We need the pin that carries the top hook's holder between the two side plates of a 750 kg lever hoist. The same pin carries the chain stripper at the bottom, so it's two per hoist, 40,000 a year.

Measure z from mid-way between the plates. The brake plate lies from z = 15 to 19.76 with a 10 mm hole. The gear plate lies from -15 to -19.76 with a 12 mm hole. A cover curves up from its outer face right at the hole's edge, so nothing may stand out there. The holder has a 12.2 mm bore and is 29 mm wide; the stripper's bore is 12 mm.

Outside the brake plate sits a 1.52 mm cover with an 8.3 mm hole, held by an M8 lock nut 9.2 mm high. That nut is tightened when the pin's other end is already covered. The test load is 11 kN, shared by both plates. Outdoor use.

Nobody can hold the far end while the nut is turned, so the pin must grip the brake plate by itself. Its 10 mm step is knurled to 10.05 mm and pressed into the plate, up to a shoulder at z = 15.

The main length is 11.9 mm in diameter, a loose fit in both bores, and slides into the gear plate's hole. It stops 0.2 mm short of that plate's outer face, clear of the cover. The M8 end runs to z = 31.5, about 1 mm beyond the nut.

At the step, shear is 5,500 N / 79 mm² = 70 MPa at test load. Bending is the greater stress. With the holder's load spread over its 29 mm, each half of it acts 7.25 mm from the middle and each plate 17.4 mm, so the moment is 5,500 N × 10.1 mm = 56 Nm. On the 11.9 mm section (165 mm³) that is 340 MPa. I use 42CrMo4 hardened to 34 HRC, which yields at about 900 MPa.

The steps only get smaller toward the thread, which suits cold heading with rolled thread and knurl. Paint, with the fits masked, covers little more than the two ends. The 11.9 mm length stays bare and needs grease at assembly against rust. Both ends have 0.8 mm chamfers for entry.

CAD program (FreeCAD, mm):

```python
"""Cross pin."""

import FreeCAD as App
import Part
from FreeCAD import Vector

SLIP = 0.1
TIGHT = 0.05
PLATE_T, PLATE_IN = 4.76, 15
PLATE_OUT = PLATE_IN + PLATE_T
STAY_THREAD = 8
STAY_END = 31.5
PIN_D = 12
PIN_STEP = 10


def stepped(z, *steps, edge=0.5):
    """Half section of a stepped round piece that starts at z; each step is (diameter, z of its end). Both ends are chamfered."""
    points = []
    for d, end in steps:
        points += [(d / 2, z), (d / 2, end)]
        z = end
    (r0, z0), (r1, z1) = points[0], points[-1]
    return [(0, z0), (r0 - edge, z0), (r0, z0 + edge), *points[1:-1], (r1, z1 - edge), (r1 - edge, z1), (0, z1)]


KNURL_END = PLATE_OUT - 0.5  # the step is knurled in the brake plate, so the pin holds while its nut is turned
CROSS_PIN = stepped(0.2 - PLATE_OUT, (PIN_D - SLIP, PLATE_IN), (PIN_STEP + TIGHT, KNURL_END), (STAY_THREAD, STAY_END), edge=0.8)

profile = Part.makePolygon([Vector(r, 0, z) for r, z in CROSS_PIN + CROSS_PIN[:1]])
result = Part.Face(profile).revolve(Vector(0, 0, 0), Vector(0, 0, 1), 360)
Part.show(result)
```
